We want the moving column of a lifting axis: 50 kg hangs on its foot, and it runs up and down at 0.8 m/s.

Datum is the foot's centre. A 260 mm tool flange with a 110 mm bore is welded below, and a catch plate above at 930 mm. Guide rails sit on a 220 mm wide plate, welded to one side from 105 to 915 mm; a notch 120 mm wide in its lower end leaves that side bare up to 175 mm. On that side, near the foot, a stop with a 110 mm wide base is bolted flat: M12 at heights 76 and 108, ±39 mm, dowels at 92, ±22 mm. A cable and an air hose come in at the side at 360 mm and end in sockets near the foot. The bracket of their energy chain is screwed on above, on the side where they come in: M6 at heights 465 and 487 mm, 4 mm off centre toward the rails.

If the drive breaks, the catch plate takes 80 kN, 144 mm off centre toward the rails. Build rate is 20 a year.

A hollow section suits this: the leads run inside, and it stays light for the drive. I use S235 tube, 150 mm square with a 6 mm wall and 14 mm corners. That leaves 122 mm of flat, enough for the stop's 110 mm base; a 120 mm tube wouldn't have it.

When the catch plate takes 80 kN, the tube sees about 24 MPa of pull and 76 MPa of bending at its top, together 100 MPa against 235.

It is sawn to 930 mm, bevelled round the outside of its top edge, 5 mm at 45°, then drilled and tapped. The catch plate is butt-welded there through the full 6 mm wall: the bevel lets the weld in from outside and leaves a 1 mm land for the first run to melt through. Against a square edge the weld would reach only part of the way, and at half the wall the 100 MPa would nearly double. The leads enter through a 50 mm hole. Their sockets screw into M16 × 1.5 and M20 × 1.5 threads 120 mm above the foot, where a hand reaches them through the flange's bore. The stop's screws pass through clearance holes, since a 6 mm wall is too thin for loaded M12 threads. They screw into a plate 120 mm square and 15 mm thick, welded inside behind the stop. The dowel holes are reamed to 12 H7 through wall and plate together, after that weld.

The part in CadQuery (millimetres):

```python
"""Ram."""

import math
import cadquery as cq

plate_t = 25
faced_t = 24
seat_depth = 3
seat_t = plate_t - seat_depth
guide_h = 36
lead_in = 0.5
arm_w = 180
arm_x = 2675
arm_side = arm_x + arm_w / 2
z_drive_z = 2185
head_above = 90
head_below = 370
head_notch_l = 70
z_down, z_up = 190, 160
way_d = 50
stop_holes_x = -48
stop_holes_l = 32
stop_holes_w = 78
stop_dowels_w = 44
stop_dowel_d = 12
buffer_t = 25
ram_stop_z = z_drive_z - head_below + head_notch_l - z_up - buffer_t
ram_w, ram_r, ram_l = 150, 14, 930
ram_wall = 6
ram_bevel = 5  # at 45 degrees round the top edge, for the catch plate's weld; leaves a 1 mm land inside
ram_face = arm_side + faced_t + guide_h + seat_t
ram_x = ram_face + ram_w / 2
ram_top = z_drive_z + head_above + z_down + buffer_t
ram_foot = ram_top - ram_l
ram_way_z, tool_socket_y, tool_socket_z = 1920, 25, 1680  # a hand reaches the sockets' backs through the flange's bore
link_pitch = 60
link_h = 36
z_link_turn = 45  # degrees that one link of the energy chain can turn; the chain ends on this ram and bends on a radius of 78
z_chain_r = link_pitch / 2 / math.sin(math.radians(z_link_turn / 2))
tongue_hole = 66
z_loop_z = 2222
z_chain_runs = (2, 2)
tow_t = 8
tow_hole_z = 48
tow_holes_w = 22
z_tow_z = z_loop_z - z_chain_runs[1] * link_pitch - tongue_hole
z_tow_x = arm_side + link_h + 2 * z_chain_r
fitting_d = 16
air_fitting_d = 20
CLEARANCE = {4: 4.5, 5: 5.5, 6: 6.6, 8: 9, 12: 13.5, 16: 17.5}  # ISO 273


def pair(span, middle=0):
    return middle - span / 2, middle + span / 2


# workplanes on the tube's sides, facing outwards
near = cq.Workplane("ZY", origin=(-ram_w / 2, 0, 0))
rear = cq.Workplane("ZX", origin=(0, ram_w / 2, 0))
far = cq.Workplane("YZ", origin=(ram_w / 2, 0, 0))

stop_z = ram_stop_z - ram_foot
stop_screws = [(stop_z + x, y) for x in pair(stop_holes_l, stop_holes_x) for y in pair(stop_holes_w)]
stop_dowels = [(stop_z + stop_holes_x, y) for y in pair(stop_dowels_w)]
tow_x = z_tow_x + tow_t - tow_hole_z - ram_x
tow_screws = [(z, tow_x) for z in pair(tow_holes_w, z_tow_z - ram_foot)]

# tube
bore_w = ram_w - 2 * ram_wall
bore = cq.Workplane("XY").rect(bore_w, bore_w).extrude(ram_l).edges("|Z").fillet(ram_r - ram_wall)
ram = (
    cq.Workplane("XY")
    .rect(ram_w, ram_w)
    .extrude(ram_l)
    .edges("|Z")
    .fillet(ram_r)
    .faces(">Z")
    .edges()
    .chamfer(ram_bevel)
    .cut(bore)
)

# stop
ram = ram.copyWorkplane(near).pushPoints(stop_screws).hole(CLEARANCE[12], ram_wall)
ram = (
    ram.copyWorkplane(near)
    .pushPoints(stop_dowels)
    .cskHole(stop_dowel_d, stop_dowel_d + 2 * lead_in, 90, ram_wall)
)

# leads
ram = ram.copyWorkplane(rear).pushPoints([(ram_way_z - ram_foot, 0)]).hole(way_d, ram_wall)

# tow bracket, M6
ram = ram.copyWorkplane(rear).pushPoints(tow_screws).hole(6, ram_wall)

# tool air
ram = (
    ram.copyWorkplane(far)
    .pushPoints([(-tool_socket_y, tool_socket_z - ram_foot)])
    .hole(air_fitting_d, ram_wall)
)

# tool socket
ram = (
    ram.copyWorkplane(far)
    .pushPoints([(tool_socket_y, tool_socket_z - ram_foot)])
    .hole(fitting_d, ram_wall)
)

result = ram
```
